Under a firebox hangs a gearbox that drives a drum. An arm keeps it from turning, and this post holds the arm's end.

Take the lower face of a 12 mm stainless plate as zero. The plate has a 20.3 hole for the post. Just below it lies a 2 mm floor sheet with a 30.6 hole. The arm is 10 thick with a 17.5 hole, and its upper face comes at 81 below zero. That height scatters by up to 1.4 mm either way, and fixing the arm must not pull it up or down, or the drum's spindle is cocked.

The arm pushes sideways with 2.5 kN, and the push reverses with the drum. It is warm, greasy and sometimes wet there. One per machine, 80 a year.

The push acts at the arm's middle, 86 below the plate, so the post is a cantilever with 2,500 × 86 = 215 N·m at its root. At Ø30 that is 81 MPa. A plain Ø20 bar would see 274, above the yield of 304, so the post is Ø30 and steps down only where it has to.

It is turned from 304 bar and welded to the plate. A Ø20 spigot, 10 long, centres it and stays 2 short of the plate's far face.

The floor sheet leaves only 0.3 round the Ø30, so a post with a square shoulder could be welded only at the spigot's far end. The Ø20 would then meet the full 215 N·m at the plate's lower face: up to 274 MPa against a yield of about 200, and the shoulder's bare contact is no sure help under a reversing load.

So the Ø30 tapers to Ø22 over its last 8. That leaves a groove, 3.3 wide at the sheet's lower face, through which the torch reaches the plate from below. The groove is TIG-welded all round, in passes laid in opposite quarters to keep the post square, and filled out to the full Ø30; the sheet's edge melts in. On the plate the weld is a ring from Ø22 to Ø30, with a section modulus of π × (30⁴ − 22⁴) / (32 × 30) = 1,884 mm³. It sees 215,000 / 1,884 = 114 MPa without any help from sheet or spigot, and the spigot only centres.

The shoulder for the arm sits at 79, not 81. The 2 mm left over is packed with shim rings to the gap measured on each machine, which takes up the scatter without forcing the arm. Below it comes an M16 end, 36 long: enough for shims, arm and a self-locking nut, which the reversing load calls for.

The model, in CadQuery:

```python
"""Torque post."""

import cadquery as cq

SKIN = 2
PLATE = 12
SPIGOT_H = 4
ARM_T = 10
BOX_BOTTOM = -316
FLOOR_Z = BOX_BOTTOM + SKIN
TAIL_Z = (-522, -401)
SPIN_CASE_W = 104
SPIN_CASE_Z = TAIL_Z[1] - SPIGOT_H - SPIN_CASE_W / 2
STAY_POST = 30
STAY_BEVEL = (22, 8)  # diameter at the plate, and length: the groove is filled with weld out to the post's full diameter
STAY_SPIGOT = 20
STAY_M = 16
STAY_THREAD = 36
STAY_SHIM = (17, 24, 2)  # DIN 988, packed to the gap between post and arm, so that the nut doesn't cock the spindle
STAY_L = FLOOR_Z - SPIN_CASE_Z - SPIN_CASE_W / 2 - ARM_T - STAY_SHIM[2]


end = -STAY_L - STAY_THREAD
post = (
    cq.Workplane("XZ")
    .polyline([
        (0, end),
        (STAY_M / 2, end),
        (STAY_M / 2, -STAY_L),
        (STAY_POST / 2, -STAY_L),
        (STAY_POST / 2, -STAY_BEVEL[1]),
        (STAY_BEVEL[0] / 2, 0),
        (STAY_SPIGOT / 2, 0),
        (STAY_SPIGOT / 2, PLATE - 2),
        (0, PLATE - 2),
    ])
    .close()
    .revolve(360, (0, 0, 0), (0, 1, 0))
    .faces("<Z").edges().chamfer(1.5)
    .faces(">Z").edges().chamfer(1)
    .edges(cq.selectors.RadiusNthSelector(-1)).edges("<Z").chamfer(1)
)

result = post
```
